Draw a quadcopter's front right arm. Origin on the hinge axis, x out along the arm, z up from the floor, mm.

Hinge: lugs at z 41.1 and 55.0. Between them stands a 3.0 spacer, in 4.8 collars that end at z 42.0 and 50.2. A 7.7 cam with two keys, 2.8 wide and 10 across, turns with the arm under a 6.9 coil spring of 19 N. The arm folds 128° clockwise from above. Open, a body wall stops its front flank at x 7, and a rib on the lower lug, 2.1 high, stops the knuckle's wall at x -6.5.

Motor: axis x 109, base z 40.4, three M2 on a 12 circle, bell 22.6. Blades sweep above z 56.5.

Inside, closed from below by another piece: a speed controller 24 x 8 x 3.6 and a 16.6 lamp board under the motor. Their leads pass round the hinge. The aircraft stands on this arm, which also houses an antenna near the floor.

Load: 8 N at the motor.

A closed box can't be moulded round a controller and leads, so the arm is an ABS channel, open underneath, with walls of 1.2 mm. The beam is about 11.5 mm wide and up to 15 mm deep. At x 12, where it leaves the root, the 8 N makes 776 N·mm, which over a section modulus of about 100 mm³ is some 8 MPa.

The root is a round knuckle, 17.4 mm across. A tube in its middle holds cam and spring, with slots for the cam's keys. A sleeve inside runs on the spacer for 8 mm. The leads wind through the gallery round the tube and leave by a notch of 168 degrees, wider than the fold. Ribs as thick as the wall carry the beam's flanks into the tube.

The outer end is a cup with a 23.7 mm mouth, which leaves 0.55 mm round the bell. A hollow leg runs from it to the floor and takes the antenna. Three slots by the controller's outer end let air out.

The part in build123d (millimetres):

```python
"""Front right arm."""

import functools
import math
from build123d import *

WALL = 1.2
RIB = 1.0
DRAFT = 0.6
LEAD_IN = 0.25  # chamfer where one piece enters another
BOSS_D = 4.0
PILOT_D = 1.4
SEAM = 55.0  # top cover on the main body
STOP_REACH = 12.5
FRONT = dict(hinge=(34, -47), angle=-39.4, fold=128, length=109, seat=41.1, root_top=54.9, rim=44.6, cup_bottom=34.4,
             under=[(0, 41.2), (87.5, 41.2), (89.5, 34.4)], over=[(97, 44.6), (92.8, 53.6, 2), (0, 56.7)],
             roof=[(95.1, 44.4), (91.2, 52.4), (27, 54.5), (25, 53.6), (0, 53.6)], screws=(20, 54, 93), controller=72, lens=(14, 0),
             pin=41.1, land=40.0, notch=(48, 216), notch_top=47.7, lead_z=46.1)
REAR = dict(hinge=(31, 45.5), angle=39, fold=-126, length=112.5, seat=18.5, root_top=27.6, rim=20.4, cup_bottom=9.0,
            under=[(0, 18.6), (19, 18.6), (29, 13.5), (89.6, 13.5), (94, 9)], over=[(100.3, 20.4), (95.9, 25.8, 2), (0, 25.8)],
            roof=[(98.5, 20.2), (94.9, 24.6), (0, 24.6)], screws=(35, 56, 97), controller=74, lens=(18, 3),
            pin=17.6, land=15.2, notch=(135, 312), notch_top=22.8, lead_z=21.25)
ARM_HALF, ARM_DRAFT = 5.9, 1  # half the beam's width at the cup's underside
FRONT_STEP = [(-10, -8), (12, -8), (12.5, -2.5, 4), (15.5, 1, 4), (21.5, 4.6, 4), (24, 8), (-10, 8)]  # lowered to pass under the upper lug as the arm folds
REAR_STEP = [(-4, -9), (26, -9), (25.5, -4, 4), (19, 4, 4), (17, 9), (-4, 9)]  # raised to fill the lugs
EDGE_ROUND, NECK_BLEND = 0.6, 4.5  # along the beam's top, and between beam and cup
VENTS = [(3.7, 8), (7, 8), (10.3, 4.5)]  # from the beam's end, length across
VENT_WIDTH = 1.4
CUP_D, CUP_DRAFT, CUP_BORE = 26.4, 1.2, 23.5
CUP_DEPTH = 4.2  # rim to the motor's seat
LEG_TOP, LEG_TIP = (8.4, 15.2, 11.6), (9.0, 12.6, 8.6)  # from and to, beyond the rotor axis; width
LEG_BULGE, LEG_SOLE, LEG_SCREW_Z = 6.0, 2.0, 9.0
TINY_PILOT = 0.8
LAMP_T = 0.8
LENS_T = 1.1
KNUCKLE_D, GALLERY_D, TUBE_D, KNUCKLE_DRAFT = 17.4, 15.0, 10.1, 1.2
KNUCKLE_RIBS = (130, 230)  # they join the tube to the knuckle's wall, and leave the lead's way free
FLANK_RIB = 36  # degrees to either side of the beam: two ribs as thick as the wall carry its flanks into the tube
END_PLAY = 0.1  # above and below the knuckle
PIN_L = 10.0
PIN_RUN, PIN_SEAT = 3.06, 0.9  # the arm's bearing on it, 8 long; its depth in each lug
SLEEVE_D = 4.9
HINGE_BOSS_D = 4.8
CAM_D = 7.7
CAM_T = 1.2
CAM_KEY = 2.8
CAM_KEY_H = 4.2
CAM_GAP = 0.5
CAM_LIFT = 0.9
SPRING_FITTED = 5.2
SPRING_SEAT = CAM_GAP + CAM_T + SPRING_FITTED
MOTOR_HOLES = [(6 * math.cos(math.radians(a)), 6 * math.sin(math.radians(a))) for a in (0, 120, 240)]  # M2 on a 12 circle
PHASE_SLOT = (-8.3, 3.25)  # the phase wires leave through the cup's floor


def tan(degrees):
    return math.tan(math.radians(degrees))


def polar(radius, degrees):
    return radius * math.cos(math.radians(degrees)), radius * math.sin(math.radians(degrees))


def rect(x0, x1, y0, y1, radius=0):
    return [(x0, y0, radius), (x1, y0, radius), (x1, y1, radius), (x0, y1, radius)]


def outline(corners, z=0, grow=0):
    """The closed outline through corners (x, y, radius) at height z, moved outward by grow."""
    points = [Vector(c[0], c[1], z) for c in corners]
    turn = math.copysign(1, sum(a.cross(b).Z for a, b in zip(points, points[1:] + points[:1])))
    arcs = []
    for k, corner in enumerate(corners):
        come, go = (points[k] - points[k - 1]).normalized(), (points[(k + 1) % len(points)] - points[k]).normalized()
        tip = points[k] + Vector(come.Y + go.Y, -come.X - go.X) * (turn * grow / (1 + come.dot(go)))
        if len(corner) < 3 or not corner[2]:
            arcs.append([tip])
            continue
        radius = max(corner[2] + grow * math.copysign(1, turn * come.cross(go).Z), 0.2)
        half = math.acos(come.dot(go)) / 2
        reach = radius * math.tan(half)
        arcs.append([tip - come * reach, tip + (go - come).normalized() * (radius / math.cos(half) - radius), tip + go * reach])
    edges = []
    for arc, following in zip(arcs, arcs[1:] + arcs[:1]):
        edges += [Edge.make_three_point_arc(*arc)] if len(arc) > 1 else []
        edges.append(Edge.make_line(arc[-1], following[0]))
    return Wire(edges)


def stack(corners, levels):
    """A solid of one outline through levels (z, grow): a drafted or bevelled extrusion."""
    return Solid.make_loft([outline(corners, z, grow) for z, grow in sorted(levels)], ruled=True)


def prism(corners, z0, z1, draft=DRAFT, grow=0):
    """The outline at z0, extruded to z1; it narrows on the way by draft."""
    if not draft:
        return Solid.extrude(Face(outline(corners, z0, grow)), (0, 0, z1 - z0))
    return stack(corners, [(z0, grow), (z1, grow - abs(z1 - z0) * tan(draft))])


def peg(x, y, d, z0, z1, draft=DRAFT):
    """A round of diameter d at z0, extruded to z1; it narrows on the way by draft."""
    base = Plane((x, y, z0), x_dir=(1, 0, 0), z_dir=(0, 0, z1 - z0))
    high = abs(z1 - z0)
    return Solid.make_cone(d / 2, d / 2 - high * tan(draft), high, base) if draft else Solid.make_cylinder(d / 2, high, base)


def across(profile, half):
    """A side view (x, z), extruded to half on either side."""
    return Plane.XZ * prism(profile, -half, half, 0)


def turned(profile):
    """A half section (radius, z), revolved about z."""
    return Solid.revolve(Plane.XZ * Face(outline(profile)), 360, Axis.Z)


def pad(corners, z0, z1, draft=DRAFT, grow=0, on=Plane.XY):
    add(on * prism(corners, z0, z1, draft, grow))


def pocket(corners, z0, z1, draft=DRAFT, grow=0, on=Plane.XY):
    add(on * prism(corners, z0, z1, draft, grow), mode=Mode.SUBTRACT)


def bosses(places, d, z0, z1, draft=DRAFT, on=Plane.XY):
    add([on * peg(x, y, d, z0, z1, draft) for x, y in places])


def holes(places, d, z0, z1, draft=0, on=Plane.XY):
    add([on * peg(x, y, d, z0, z1, draft) for x, y in places], mode=Mode.SUBTRACT)


def lead_ins(places, d, z, way):
    """Chamfers on holes of diameter d that begin at z and run up (way 1) or down (-1)."""
    holes(places, d + 2 * LEAD_IN, z, z + way * LEAD_IN, 45)


def shifted(places, at):
    return [(x + at[0], y + at[1]) for x, y in places]


CENTRE = [(0, 0)]
ALONG_X = Plane.YZ  # outlines in (y, z), heights along +x


def bearing_span(arm):
    """The heights between which the arm runs on its pin; at the upper one it bears on the lug's boss."""
    return arm["pin"] + PIN_SEAT + END_PLAY, arm["pin"] + PIN_L - PIN_SEAT - END_PLAY / 2


def beam_plan(arm, inset):
    return prism(rect(0, arm["length"] - 8, inset - ARM_HALF, ARM_HALF - inset), arm["cup_bottom"], SEAM + 3, ARM_DRAFT)


def motor_seat(arm):
    return arm["rim"] - CUP_DEPTH


def under_z(arm, x):
    return [z for start, z in arm["under"] if start <= x][-1]


def lamp_z(arm):
    return arm["cup_bottom"] + WALL + LENS_T


def leg_section(arm, row, z, grow=0):
    return outline(rect(arm["length"] + row[0], arm["length"] + row[1], -row[2] / 2, row[2] / 2, 1.5), z, grow)


def leg_row(z):
    return [tip + (top - tip) * z / FRONT["cup_bottom"] for tip, top in zip(LEG_TIP, LEG_TOP)]


def leg():
    rows = ((LEG_TIP, 0, -0.5), (leg_row(0.8), 0.8, 0), (LEG_TOP, FRONT["cup_bottom"], 0))
    return Solid.make_loft([leg_section(FRONT, *row) for row in rows], ruled=True)


def leg_seam(z):
    """Where the undercover's tongue, which closes the leg's inner side, meets the arm."""
    return FRONT["length"] + leg_row(z)[0] + WALL


def leg_lid_room():
    low = FRONT["cup_bottom"]
    return across([(-40, -30), (leg_seam(-30), -30), (leg_seam(low), low), (leg_seam(low), SEAM), (-40, SEAM)], 40)


def leg_hollow(inset=WALL, start=FRONT["length"] + 6):
    sections = []
    for z in (LEG_SOLE + inset - WALL, FRONT["cup_bottom"] - inset):
        _, outer, width = leg_row(z)
        end, half = FRONT["length"] + outer - inset, width / 2 - inset
        mouth = half + (end - start) * tan(1)
        sections.append(outline([(start, -mouth), (end, -half, 0.4), (end, half, 0.4), (start, mouth)], z))
    return Solid.make_loft(sections, ruled=True)


def leg_mouth():
    """It opens the leg's hollow to the cup, through the floor beside the motor."""
    x, seat, low = FRONT["length"], motor_seat(FRONT), FRONT["cup_bottom"] - WALL - 0.3
    return prism(rect(x + 9.2, x + 14, -4.1, 4.1), seat, low, CUP_DRAFT) & peg(x, 0, CUP_BORE - 0.2, seat, low, CUP_DRAFT)


def channel(arm, inset=WALL):
    """The hollow of the beam."""
    end, lift = arm["length"] - 9, WALL - inset
    side_view = [(0, 0), (end, 0), (end, motor_seat(arm) - inset), (arm["roof"][0][0] + lift + 0.2, motor_seat(arm) - inset)] + [(x + lift * bool(x), z + lift) for x, z in arm["roof"]]
    return beam_plan(arm, inset) & across(side_view, 10)


def lead_exit(arm):
    """The notch in the foot of the knuckle's wall."""
    first, last = arm["notch"]
    turns = [first + (last - first) * k / 6 for k in range(7)]
    return prism([polar(KNUCKLE_D / 2 + 2, a) for a in turns] + [polar(GALLERY_D / 2 - 1, a) for a in reversed(turns)], arm["seat"] + END_PLAY, arm["notch_top"])


def beam(arm):
    """The solid beam: its side view, with the upper edges rounded."""
    end, low = arm["length"] - 8, arm["cup_bottom"]
    (foot, rim), crown, root = arm["over"]
    slope = (foot - crown[0]) / (crown[1] - rim)
    with BuildPart() as solid:
        add(beam_plan(arm, 0) & across([(0, low), (foot + slope * (rim - low), low), crown, root], 10))
        upper = solid.edges().filter_by_position(Axis.X, 1, end - 0.3).filter_by_position(Axis.Z, low + 1, SEAM + 3)
        fillet(upper.filter_by(lambda edge: abs(edge.center().Y) > 1), EDGE_ROUND)
        add(across(arm["under"] + [(end + 1, low), (end + 1, SEAM + 3), (0, SEAM + 3)], 10), mode=Mode.INTERSECT)
    return solid.part


def neck(arm):
    """The blend between the beam's flanks and the cup, as an outline."""
    cup, half = CUP_D / 2 - 0.05, ARM_HALF - 0.05
    turn = math.degrees(math.acos((half + NECK_BLEND) / (cup + NECK_BLEND)))
    centre, reach = arm["length"] - polar(cup + NECK_BLEND, turn)[1], NECK_BLEND * tan(turn / 2)
    x, y = polar(reach + 0.3, turn)
    side = [(centre - 0.3, half), (centre + reach, half, NECK_BLEND), (centre + reach + x, half + y), (centre + reach + x + 2, half)]
    return side + [(x, -y, *radius) for x, y, *radius in reversed(side)]


def arm_shell(arm):
    """A left arm: knuckle, beam and motor cup, open underneath."""
    length, bottom, top, seat = arm["length"], arm["seat"] + END_PLAY, arm["root_top"], motor_seat(arm)
    rotor = [(length, 0)]
    with BuildPart() as shell:
        add(beam(arm))
        if arm is FRONT:
            pocket(FRONT_STEP, top, top + 3, -20)
            crest = (LEG_TOP[0], CUP_D / 2 - 1, LEG_TOP[2] - 1.6)  # the leg's root swells out of the cup
            rows = ((LEG_TOP, 0, 0), (LEG_TOP, 2, -0.25), (crest, LEG_BULGE, -0.3))
            add(Solid.make_loft([leg_section(arm, row, arm["cup_bottom"] + z, grow) for row, z, grow in rows], ruled=True) - leg_lid_room())
            add(leg() - leg_lid_room())
        else:
            add(beam_plan(arm, 0) & prism(REAR_STEP, arm["over"][-1][1] - 1, top, 40, tan(40)))
        bosses(CENTRE, KNUCKLE_D, bottom, top, KNUCKLE_DRAFT)
        bosses(rotor, CUP_D, arm["cup_bottom"], arm["rim"], CUP_DRAFT)
        pad(neck(arm), arm["cup_bottom"], arm["rim"], CUP_DRAFT)
        add(channel(arm), mode=Mode.SUBTRACT)
        holes(CENTRE, GALLERY_D, bottom, top - WALL, KNUCKLE_DRAFT)
        holes(rotor, CUP_BORE + 0.2, arm["rim"], seat, CUP_DRAFT)
        holes(rotor, CUP_D - 2 * WALL, arm["cup_bottom"], seat - WALL, CUP_DRAFT)
        if arm is FRONT:  # the leg is hollow for the antenna, and runs up to the cup's floor
            pad(rect(leg_seam(arm["cup_bottom"]), length + 11.2, -LEG_TOP[2] / 2 + 0.3, LEG_TOP[2] / 2 - 0.3), arm["cup_bottom"], seat - WALL, -CUP_DRAFT)
            pad(rect(length + 11, length + 12.4, -4.8, 4.8), arm["cup_bottom"], seat - WALL, 0)
            add([leg_hollow(), leg_mouth()], mode=Mode.SUBTRACT)
            screw, inner = [(0, LEG_SCREW_Z)], leg_seam(LEG_SCREW_Z)
            add((ALONG_X * peg(0, LEG_SCREW_Z, 2.8, inner - 0.1, inner + 2.5, -DRAFT)) - leg_lid_room())
            holes(screw, TINY_PILOT, inner - 0.1, inner + 2.3, on=ALONG_X)
        # hinge: a tube for cam and spring with slots for the cam's keys, the sleeve that runs on the pin, the lead's way out
        spring_seat, (foot, head), sleeve = arm["seat"] + SPRING_SEAT, bearing_span(arm), SLEEVE_D / 2
        bosses(CENTRE, TUBE_D, bottom, top - WALL / 2, -DRAFT)
        holes(CENTRE, CAM_D + 0.35, bottom, spring_seat, DRAFT)
        lead_ins(CENTRE, CAM_D + 0.35, bottom, 1)
        pocket(rect(-TUBE_D / 2 - 0.5, TUBE_D / 2 + 0.5, -CAM_KEY / 2 - 0.1, CAM_KEY / 2 + 0.1), bottom, arm["seat"] + CAM_GAP + CAM_KEY_H + CAM_LIFT + 0.3)
        add(turned([(0, foot), (sleeve - LEAD_IN, foot), (sleeve, foot + LEAD_IN), (sleeve + (spring_seat - foot) * tan(DRAFT), spring_seat), (0, spring_seat)]))
        holes(CENTRE, HINGE_BOSS_D + 0.25, head, top, -DRAFT)
        holes(CENTRE, PIN_RUN, foot, head)
        for d, z, way in ((PIN_RUN, foot, 1), (PIN_RUN, head, -1), (HINGE_BOSS_D + 0.4, top, -1)):
            lead_ins(CENTRE, d, z, way)
        add(lead_exit(arm), mode=Mode.SUBTRACT)
        for turn in KNUCKLE_RIBS:
            z = bottom if turn > arm["notch"][1] else arm["notch_top"]  # beyond the notch a rib is clear of the lead, and backs the wall at the second stop
            pad(rect(TUBE_D / 2 - 0.3, GALLERY_D / 2 + 0.4, -RIB / 2, RIB / 2), z, top - WALL / 2, -DRAFT, on=Rot(0, 0, turn))
        for turn, z in ((FLANK_RIB, arm["notch_top"]), (-FLANK_RIB, bottom)):  # the lead passes under the first; the second is as deep as the beam
            rib = prism(rect(TUBE_D / 2 - 0.3, KNUCKLE_D / 2 + 1, -WALL / 2, WALL / 2), z, top - WALL / 2, -DRAFT)
            add((Rot(0, 0, turn) * rib) & beam_plan(arm, WALL / 2))
        if arm is REAR:  # a rib backs the flank where it meets the stop block
            pad(rect(STOP_REACH - 1.6, STOP_REACH - 0.2, 2.4, ARM_HALF - 0.9), bottom + WALL + 0.1, top - 2, -DRAFT)
        # motor seat, and two posts that hold the lamp board down
        holes(shifted(MOTOR_HOLES, rotor[0]), 2.2, seat - WALL, seat)
        holes(rotor, 5.4, seat - WALL, seat)
        pocket(rect(length + PHASE_SLOT[0] - 2.2, length + PHASE_SLOT[0] + 1.2, PHASE_SLOT[1] - 1.7, PHASE_SLOT[1] + 1.6, 0.6), seat - WALL, seat, 0)
        bosses(shifted([polar(7, 62), polar(7, -62)], rotor[0]), 2, lamp_z(arm) + LAMP_T, seat - WALL, -DRAFT)
        # bosses for the undercover, and the vents by the speed controller's outer end
        within = channel(arm, WALL / 2)
        for x in arm["screws"]:
            foot = under_z(arm, x) + 2.7
            add(peg(x, 0, BOSS_D - 0.4, foot, SEAM + 1, -ARM_DRAFT) & within)
            if x == arm["screws"][-1]:  # tied to the beam's end wall
                add(prism(rect(x, x + 4, -1.3, 1.3), seat - WALL, SEAM + 1, -ARM_DRAFT) & within)
            holes([(x, 0)], PILOT_D + 0.05, foot, foot + 5.6, ARM_DRAFT)
        end, crown, _ = arm["over"][1]
        for back, span in VENTS:
            pocket(rect(end - back - VENT_WIDTH / 2, end - back + VENT_WIDTH / 2, -span / 2, span / 2, 0.5), crown - 2, crown + 1, 0)
    return shell.part


@functools.cache
def make_front_left_arm():
    return arm_shell(FRONT)


piece = make_front_left_arm()

with BuildPart() as other:
    add(mirror(piece, Plane.XZ, mode=Mode.PRIVATE))

result = other.part
```
